The encoder at the back of a servo motor needs a watertight, removable cover that also carries the signal connector. z counts from the motor's mounting face, rearward negative.

Requirements:
- Closes on a face at z = -110.5, over a spigot 71.8 mm across and 3 mm long, with an O-ring 72 x 1.5. Four M3 threads wait at (-41, -24) and its quarter turns.
- Clears an encoder 44 mm across that ends at z = -132.5, its mounting feet at radius 32 mm, and a 2.6 mm cable looped round it at radius 29 mm.
- Signal connector on the +x side: 21 mm square flange seated at x = 44, z = -126, four M2.5 screws 15 mm apart, body 10.6 mm across behind, round gasket 16.6 mm across and 2 mm thick.
- An M3 port on top for leak tests, closed by a screw with a 7.5 mm bonded seal.
- Ends before z = -155.
- IP67, workshop air with dust and splashes; 20,000 a year.

A closed cup with two side pads suits die casting in A380, with a slide for the connector's hole. The mouth is then turned, and the pads are milled, drilled and tapped.

The end wall is 2.5 mm thick and its outside lies at z = -137, which leaves 2 mm behind the encoder. Inside, the radius falls from about 36 to 35 mm, so the cable loop and the feet have room, and the taper frees the casting from its core.

Four ears outside the sealing line take the M3 screws, so those holes need no seal. The O-ring lies in a corner recess 1.15 mm deep at the mouth, squeezed between cover and bracket.

The connector's hole is 12 mm. Its gasket recess is 17 mm across and 1.6 mm deep, which squeezes the rubber by 0.4 mm before the flange meets the rim. The port has a flat 8 mm seat for the bonded seal.

The model, in build123d:

```python
"""Encoder cover."""

import functools
import math
from build123d import *

STOCK = 0.5  # on cast faces that are machined
DRAFT, CORE_DRAFT = 1, 2.5
CAST_R, EDGE_R = 1.5, 0.8
LEAD_IN = 0.5
PITCH = {2.5: 0.45, 3: 0.5, 4: 0.7, 5: 0.8, 6: 1}
CLEARANCE = {2.5: 2.9, 3: 3.4, 4: 4.5, 6: 6.6}
DRILL_POINT = 140
CORD_ROOM = 2
CORD_DEPTH = 1.15
GASKET_T = 2
GASKET_GAP = 1.6
PEDESTAL_Z = -84
PEDESTAL_TOP = 82
SEAT_R, SEAT_Z = 41.5, -110.5
EAR_X, EAR_Y, EAR_RAMP_Y, EAR_SCREW = 44.5, (13.5, 27.5), 9, (-41, -24)
SEAT_SPIGOT_L = 3
M3_TAP = 8.5
COVER_FLANGE_Z, COVER_END = -115, -137
COVER_R, COVER_EDGE = (38.5, 37.5), 3
COVER_WALL = 2.5
COVER_BORE = 72
PORT_W, PORT_TOP, PORT_END, PORT_Z = 11, 41, -132.5, -127.5  # leak-test port
SIGNAL_Z, SIGNAL_W, SIGNAL_PAD, SIGNAL_HOLE = -126, 21, 44, 12
SIGNAL_SCREWS = 15
SIGNAL_TAP = 5
SIGNAL_RECESS = 17
BONDED_T = 1
BONDED_SEAT_D = 8
PAST_EARS = 53


def recess(start, face, r, floor, lead=LEAD_IN):
    """End face from the radius start inward, lead-in and bore."""
    way = math.copysign(1, floor - face)
    return [(start, face - 1.5 * way), (start, face), (r + lead, face), (r, face + lead * way), (r, floor)]


def sealed_bore(start, face, r, floor):
    """End face, O-ring recess and bore."""
    ledge = face + math.copysign(CORD_DEPTH, floor - face)
    return recess(start, face, r + CORD_ROOM, ledge, 0.2) + recess(r + CORD_ROOM, ledge, r, floor, 0.3)[2:]


COVER_CUT = sealed_bore(PAST_EARS, SEAT_Z, COVER_BORE / 2, SEAT_Z - SEAT_SPIGOT_L - 0.5) + [(COVER_BORE / 2 - 1.5, SEAT_Z - SEAT_SPIGOT_L - 2)]


def four(x, y):
    """A place and its three repeats at quarter turns."""
    return [(x, y), (-y, x), (-x, -y), (y, -x)]


EAR_SCREWS = four(*EAR_SCREW)
SIGNAL_HOLES = four(SIGNAL_SCREWS / 2, SIGNAL_SCREWS / 2)
POWER_FACE = Pos(0, PEDESTAL_TOP, PEDESTAL_Z) * Rot(-90, 0, 0)
SIGNAL_FACE = Pos(SIGNAL_PAD, 0, SIGNAL_Z) * Rot(0, 90, 0)
PORT_FACE = Pos(0, PORT_TOP, PORT_Z) * Rot(-90, 0, 0)
POWER_FLOOR, SIGNAL_FLOOR = (face * Pos(0, 0, -GASKET_GAP) for face in (POWER_FACE, SIGNAL_FACE))
STANDING = (Align.CENTER, Align.CENTER, Align.MIN)
HANGING = (Align.CENTER, Align.CENTER, Align.MAX)


def lean(length, angle=CORE_DRAFT):
    """What a drafted wall loses over its length."""
    return abs(length) * math.tan(math.radians(angle))


def outline(points, plane=Plane.XY):
    """A closed sketch through (u, v) or (u, v, corner radius)."""
    corners = [p[:2] for p in points]
    if sum(a[0] * b[1] - a[1] * b[0] for a, b in zip(corners, corners[1:] + corners[:1])) < 0:
        corners.reverse()
    with BuildSketch(plane) as shape:
        Polygon(*corners, align=None)
        for u, v, radius in (p for p in points if len(p) == 3):
            fillet(shape.vertices().sort_by_distance((u, v, 0))[0], radius)
    return shape.sketch


def half_section(points):
    """Half a section through the axis, to revolve."""
    return outline(points, Plane.XZ)


def chips(contour):
    """The section that a lathe tool clears along a contour."""
    return half_section(contour + [(contour[-1][0], contour[0][1])])


def drafted(shape, height, angle, edge=0):
    """A prism that narrows from a level sketch toward -z, where its edge may be rounded."""
    with BuildPart() as prism:
        extrude(shape, amount=height, taper=angle)
        if edge:
            fillet(prism.edges().group_by(Axis.Z)[-1], edge)
        mirror(about=Plane.XY.offset(shape.vertices()[0].Z), mode=Mode.REPLACE)
    return prism.part


def drill_depth(size, depth):
    """Depth of a blind tapped hole, to the drill's tip."""
    return depth + 3 * PITCH[size] + lean((size - PITCH[size]) / 2, 90 - DRILL_POINT / 2)


def tapped_hole(size, depth):
    core = (size - PITCH[size]) / 2
    with BuildPart() as hole:
        revolve(half_section([(0, 0), (size / 2, 0), (size / 2, -depth), (core, -depth), (core, -depth - 3 * PITCH[size]),
                         (0, -drill_depth(size, depth))]), Axis.Z)
    return hole.part


def seat_outline(z):
    """The encoder seat with its four screw ears, shared by bracket and cover."""
    ramp_x = math.sqrt(SEAT_R**2 - EAR_RAMP_Y**2)
    ear = outline([(-20, -EAR_RAMP_Y), (0.2 - ramp_x, -EAR_RAMP_Y), (-EAR_X, -EAR_Y[0], 2), (-EAR_X, -EAR_Y[1], 2.5), (-20, -EAR_Y[1])])
    with BuildSketch(Plane.XY.offset(z)) as shape:
        Circle(SEAT_R)
        with PolarLocations(0, 4):
            add(ear)
    return shape.sketch


def cover_room():
    """The inside of the encoder cover, as a half section."""
    floor = COVER_END + COVER_WALL
    return half_section([(0, SEAT_Z + STOCK), (COVER_BORE / 2 - 0.3, SEAT_Z + STOCK), (COVER_R[1] - COVER_WALL - 0.2, floor, CAST_R), (0, floor)])


def harness_hole():
    """The hole under the encoder receptacle, formed by a slide."""
    with BuildPart() as hole:
        with Locations(SIGNAL_FACE * Pos(0, 0, STOCK)):
            Cone(SIGNAL_HOLE / 2 - lean(SIGNAL_HOLE, 3), SIGNAL_HOLE / 2, SIGNAL_HOLE, align=HANGING)
    return hole.part


@functools.cache
def cover_casting():
    with BuildPart() as casting:
        add(drafted(seat_outline(SEAT_Z + STOCK), SEAT_Z + STOCK - COVER_FLANGE_Z, CORE_DRAFT, EDGE_R / 2))
        revolve(half_section([(0, COVER_FLANGE_Z), (COVER_R[0] + 1, COVER_FLANGE_Z + 0.1), (COVER_R[0], COVER_FLANGE_Z, EDGE_R),
                              (COVER_R[1], COVER_END, COVER_EDGE), (0, COVER_END)]), Axis.Z)
        # pad of the encoder receptacle
        half, end = SIGNAL_W / 2, SIGNAL_Z - SIGNAL_W / 2
        extrude(outline([(-half - 0.5, SEAT_Z + STOCK), (-half, end, 2), (half, end, 2), (half + 0.5, SEAT_Z + STOCK)],
                        Plane.YZ.offset(SIGNAL_PAD + STOCK)), amount=-half - 2 - STOCK)
        # pad of the leak-test port
        with BuildSketch(Plane.XY.offset(SEAT_Z + STOCK), mode=Mode.PRIVATE) as pad:
            with Locations((0, PORT_TOP + STOCK + 0.2)):
                RectangleRounded(PORT_W, PORT_W, 1, align=(Align.CENTER, Align.MAX))
        add(drafted(pad.sketch, SEAT_Z + STOCK - PORT_END, DRAFT))
        revolve(cover_room(), Axis.Z, mode=Mode.SUBTRACT)
        add(harness_hole(), mode=Mode.SUBTRACT)
    return casting.part


with BuildPart() as cover:
    add(cover_casting())
    revolve(chips(COVER_CUT), Axis.Z, mode=Mode.SUBTRACT)
    with Locations(*[(x, y, SEAT_Z) for x, y in EAR_SCREWS]):
        Hole(CLEARANCE[3] / 2, SEAT_Z - COVER_FLANGE_Z)
    with Locations(SIGNAL_FACE):  # the gasket's rim and recess are cut in one holding
        Box(2 * SIGNAL_W, SIGNAL_W + 2, 2 * STOCK, align=STANDING, mode=Mode.SUBTRACT)
    with Locations(*[SIGNAL_FACE * Pos(x, y) for x, y in SIGNAL_HOLES]):
        add(tapped_hole(2.5, SIGNAL_TAP), mode=Mode.SUBTRACT)
    with Locations(SIGNAL_FLOOR):
        Cylinder(SIGNAL_RECESS / 2, GASKET_T, align=STANDING, mode=Mode.SUBTRACT)
    with Locations(PORT_FACE):
        Hole(3 / 2, M3_TAP)
        Cylinder(BONDED_SEAT_D / 2, 2 * BONDED_T, align=STANDING, mode=Mode.SUBTRACT)

result = cover.part
```
